An anti-scalp roller at each front corner keeps a mower's blades out of humps. This part carries the roller from the deck's side.

Datum: roller axis at its lowest setting, on the skirt's outer face; x forward, z up.

- Roller: 80 mm in diameter, 50 mm wide, inboard of the bracket, on a 16 mm shoulder screw with an M12 thread 18 mm long.
- Three height settings, about 25 mm apart, upward from the datum.
- Skirt: flat up to x −76, where it turns inward on an outer radius of 12 mm; lower edge at z −18.
- Deck top: its upper face at z 132, its edge in the same plane as far forward as x 6.
- A wear strip on the skirt ends at x −112, below z 2.
- Load: 1 kN upward at the roller's middle.
- Wet grass, knocks. Welded and coated. 40 a year.

The roller sits ahead of the point where the skirt turns inward, so the bracket must reach forward from the skirt and hang from the deck's edge. A flat plate in the skirt's plane does both. I cut it from 5 mm S355.

It begins at x −105, 7 mm clear of the wear strip, and overlaps the flat of the skirt by 29 mm for welding. Its top edge is level with the deck's upper face and is welded along it. The lower front corner comes down to the skirt's edge and no further, so it doesn't catch first.

Three M12 tapped holes, 26 mm apart, set the roller's height. Five millimetres is only three turns of thread, so a thin nut outside locks the screw.

Only the lowest hole is of use. There the roller reaches 22 mm below the skirt's edge; on the middle hole it ends 4 mm above that edge and on the top one 30 mm above, so the skirt meets a hump first. No spacing near 25 mm cures this: an 80 mm roller reaches below that edge only while its axis is under z 22. The brief asks for three settings, so the plate has three holes, and the lead engineer must choose. I would drop the two higher settings and their holes. Nothing would be lost: at the deck's lowest cut, 38 mm, the roller on the lowest hole still clears the ground by 10 mm. The other way is a longer plate with its extra settings below the datum, but 26 mm lower the roller would already touch the ground at a cut of 54 mm. Until that is settled, the roller goes on the lowest hole.

The load acts 27.5 mm from the plate's middle, which makes 27.5 Nm. If only the 28 mm of plate right beside the hole took it, the stress would be 235 MPa. S235 would be at its limit there; S355 is not.

CAD program (FreeCAD, mm):

```python
"""Roller bracket, drawn flat about the roller's lowest axis: x runs forward, y up (the brief's z), and z through the plate."""

import math
import FreeCAD as App
import Part
from FreeCAD import Vector

SIDE_T = 5
DECK_Z = 277
ROLLER_Z = 145
ROLLER_STEP = 26


def rounded_wire(points, radii):
    """Straight runs between the points, with an arc at each point."""
    points, edges, ends = [Vector(*p) for p in points], [], []
    for k, (p, r) in enumerate(zip(points, radii)):
        a, b = (points[k - 1] - p).normalize(), (points[(k + 1) % len(points)] - p).normalize()
        half = a.getAngle(b) / 2
        ends.append((p + a * (r / math.tan(half)), p + (a + b).normalize() * (r / math.sin(half) - r), p + b * (r / math.tan(half))))
    for k, end in enumerate(ends):
        edges.append(Part.Arc(*end).toShape())
        following = ends[(k + 1) % len(ends)][0]
        if (following - end[-1]).Length > 1e-6:
            edges.append(Part.LineSegment(end[-1], following).toShape())
    return Part.Wire(edges)


def outline(points):
    """A face through corners (x, y, radius)."""
    return Part.Face(rounded_wire([(p[0], p[1], 0) for p in points], [p[2] for p in points]))


def holes(d, points):
    """Cutters for holes right through the plate."""
    return [Part.makeCylinder(d / 2, SIDE_T + 2, Vector(x, y, -1)) for x, y in points]


top = DECK_Z - ROLLER_Z
part = outline([(-105, -6, 4), (-20, -6, 6), (-16, -18, 8), (20, -18, 12), (20, 2 * ROLLER_STEP + 14, 12), (6, 2 * ROLLER_STEP + 30, 8), (6, top, 3), (-105, top, 3)]).extrude(Vector(0, 0, SIDE_T))
part = part.cut(holes(12, [(0, k * ROLLER_STEP) for k in range(3)]))

result = part
Part.show(result)
```
